- Upper cover of a drone's motor and arm end. It keeps rain and fingers off, and carries no thrust.
- Datum: rotor axis x = 0, arm tube's axis z = 0, arm toward -x.
- Meets a lower tray at z = 0, whose rim is a circle of radius 31 with a neck 37 wide, back to x = -75.
- The 20 mm tube leaves through the neck's end.
- Turning motor bell: 45 across, from z = -3 to 20. The underside of the propeller's hub is at z = 32.5; its blades dip to about z = 29.4, some 65 from the axis.
- A tube clamp 33 wide stands in the neck from x = -71 to -55. Its sides are 7.5 high, with screw heads up to z = 9.2, and its middle 8 mm rises to z = 12.
- Screws: 2.2 mm tapping, from below through the motor plate, whose top is z = -12, at (16.3, ±19.5) and (-51, ±11.4). They rise 6.1 mm above it.
- 240 a year, without moulds.

A shell that only covers can be thin, so the wall is about 1 mm. Sintered PA12 makes the rounded shape and the bosses inside it in one piece, with no mould to pay for.

The outline matches the tray at z = 0. The neck's roof rises to 13.4 mm to clear the clamp, and a crown round the motor climbs to 19 mm. Its mouth has a radius of 23.5 mm, 1 mm outside the bell, which keeps the opening small and leaves 13.5 mm below the propeller's hub. Where the blades dip lowest, they pass 16 mm above the neck's roof.

Four 5 mm bosses reach down to the motor plate, so the screws pull on them and not on the seam. Their 1.7 mm pilots are 6.8 mm deep, for 6.1 mm of screw. Webs tie the bosses to the wall. The two front bosses would come too near the turning bell, so above z = -4.5 they are cut back to 2 mm from it. That is just above their pilots, so the threads stay whole.

The part in CadQuery (millimetres):

```python
"""Motor cowl."""

from math import atan, cos, degrees, hypot, radians, sin, sqrt
import cadquery as cq

SKIN = 1
GAP = 0.2  # round the arm tube
SMALL_PILOT = 1.7
SMALL_BOSS = 5
ARM_D = 20
CLAMP_H = 12
HOUSING = [(-18, 25.5, 14.5, 90), (-16.5, 28, 16.8, 45), (-14.5, 29.4, 18, 18), (-10, 30.6, 18.5, 5), (-4, 31, 18.5, 0), (2, 31, 18.5, 0), (7, 30.5, 18.2, -12), (11, 29.4, 16, -40), (13.4, 28.2, 12.5, -60)]
NECK_TOP = HOUSING[-1][0]
HOUSING_TOP = 19
HOUSING_SEAM = 0
NECK_X, NECK_END, NECK_BLEND, NECK_CORNER = -75, 1.6, 14, 5
MOUNT_RIB = (1.5, -4.5, 5)
HOUSING_LUG = 25.4
HOUSING_LUG_ANGLE = 50
HOUSING_WEB = 4
BELL_GAP = 2
NECK_SCREW = (-51, 11.4)
HOUSING_SCREWS = [(x, s * y) for x, y in ((HOUSING_LUG * cos(radians(HOUSING_LUG_ANGLE)), HOUSING_LUG * sin(radians(HOUSING_LUG_ANGLE))), NECK_SCREW) for s in (-1, 1)]
MOTOR_D = 45


def level(z):
    return cq.Workplane("XY", origin=(0, 0, z))


def housing_plan(row, inset):
    """A level section: the round part blends into the neck."""
    z, radius, w, lean = row
    sideways = inset * cos(radians(lean))
    radius, w = radius - sideways, w - sideways
    blend, corner = NECK_BLEND + sideways, NECK_CORNER - inset
    end_x = NECK_X + NECK_END * bool(inset)
    # The blend's centre, and the point where it meets the round part
    blend_y = w + blend
    blend_x = -sqrt((radius + blend) ** 2 - blend_y**2)
    share = radius / hypot(blend_x, blend_y)
    meet_x, meet_y = blend_x * share, blend_y * share
    return (
        level(z + inset * sin(radians(lean)))
        .moveTo(end_x + corner, w)
        .lineTo(blend_x, w)
        .tangentArcPoint((meet_x, meet_y), relative=False)
        .threePointArc((radius, 0), (meet_x, -meet_y))
        .tangentArcPoint((blend_x, -w), relative=False)
        .lineTo(end_x + corner, -w)
        .tangentArcPoint((end_x, corner - w), relative=False)
        .lineTo(end_x, w - corner)
        .tangentArcPoint((end_x + corner, w), relative=False)
        .close()
        .val()
    )


def housing_body(inset):
    return cq.Workplane(obj=cq.Solid.makeLoft([housing_plan(row, inset) for row in HOUSING]))


shoulder, mouth = HOUSING[-1][1] - 0.2, MOTOR_D / 2 + 1

body = (
    housing_body(0)
    .cut(housing_body(SKIN))
    .intersect(level(HOUSING_SEAM).box(200, 200, 50, centered=(True, True, False)))
)

# the crown round the motor
crown = (
    cq.Workplane("XZ")
    .moveTo(shoulder, NECK_TOP)
    .radiusArc((mouth, HOUSING_TOP), -12)
    .lineTo(0, HOUSING_TOP)
    .lineTo(0, NECK_TOP)
    .close()
    .revolve(360, (0, 0, 0), (0, 1, 0))
)
bore = (
    cq.Workplane("XZ")
    .polyline([(0, 0), (shoulder - SKIN, 0), (shoulder - SKIN, NECK_TOP - 0.5), (mouth, HOUSING_TOP - 1.6), (mouth, HOUSING_TOP), (0, HOUSING_TOP)])
    .close()
    .revolve(360, (0, 0, 0), (0, 1, 0))
)
body = body.union(crown).cut(bore)

body = body.union(level(-CLAMP_H).pushPoints(HOUSING_SCREWS).circle(SMALL_BOSS / 2).extrude(CLAMP_H + HOUSING_WEB))
for x, y in HOUSING_SCREWS:  # webs from the bosses to the wall
    angle, length = (degrees(atan(y / x)), HOUSING[4][1] - HOUSING_LUG) if x > 0 else (90 * y / abs(y), HOUSING[4][2] - abs(y))
    web = (
        level(HOUSING_SEAM)
        .box(length - SKIN / 2, 3, HOUSING_WEB, centered=(False, True, False))
        .rotate((0, 0, 0), (0, 0, 1), angle)
        .translate((x, y, 0))
    )
    body = body.union(web)

# The front bosses are cut back beside the bell, above their screws' threads
body = body.cut(level(MOUNT_RIB[1]).circle(MOTOR_D / 2 + BELL_GAP).extrude(HOUSING_WEB - MOUNT_RIB[1]))
body = body.cut(level(-CLAMP_H).pushPoints(HOUSING_SCREWS).circle(SMALL_PILOT / 2).extrude(6.8))
body = body.cut(cq.Workplane("YZ", origin=(NECK_X - 1, 0, 0)).circle(ARM_D / 2 + GAP).extrude(NECK_END + 2))

result = body
```
